The front bearing fixes a servo motor's shaft lengthwise. This piece holds the bearing's outer ring in its bracket from behind. Zero is the bearing's rear face.
- Bearing: 52 outside; its outer ring offers a flat from about 46 to 52. It stands 0.2 proud of the bracket, so the clamp must land on the ring.
- Four M4 screws come through the bracket from the front, on a 64 circle, and end 4 mm behind zero.
- A shaft collar of 33 turns inside.
- The rotor turns 6 mm behind zero, and the winding leaves a space 78 across.
- Fitting a coupling pushes the shaft rearward with up to 500 N.
- Dry inside; 20,000 a year.

The screws arrive from the front, so the threads are best put in this piece. That settles a plain ring of S235, stamped, then drilled and tapped M4 in a jig and zinc plated. Tapping the ring itself saves four nuts.

It is 4 mm thick, one screw diameter of thread, and ends level with the screws' tips. That leaves 2 mm to the rotor. The 46 mm bore covers 3 mm of the bearing's outer ring all round and clears the turning collar by 6.5 mm. At 74 mm outside there are 3 mm of metal beyond each thread, and the ring stays within the winding's space.

Tightened gently, to 0.6 N m, the four screws pull about 3,000 N together, six times the push on the shaft.

The part in CadQuery (millimetres):

```python
"""Bearing retainer."""

import cadquery as cq

WEB_BORE = 46
RETAINER_D = 74
RETAINER_T = 4
RETAINER_PCD = 64

hole_d = 4

result = (
    cq.Workplane("XY")
    .circle(RETAINER_D / 2)
    .circle(WEB_BORE / 2)
    .extrude(RETAINER_T)
    .cut(
        cq.Workplane("XY")
        .polarArray(RETAINER_PCD / 2, 45, 360, 4)
        .circle(hole_d / 2)
        .extrude(RETAINER_T)
    )
)
```
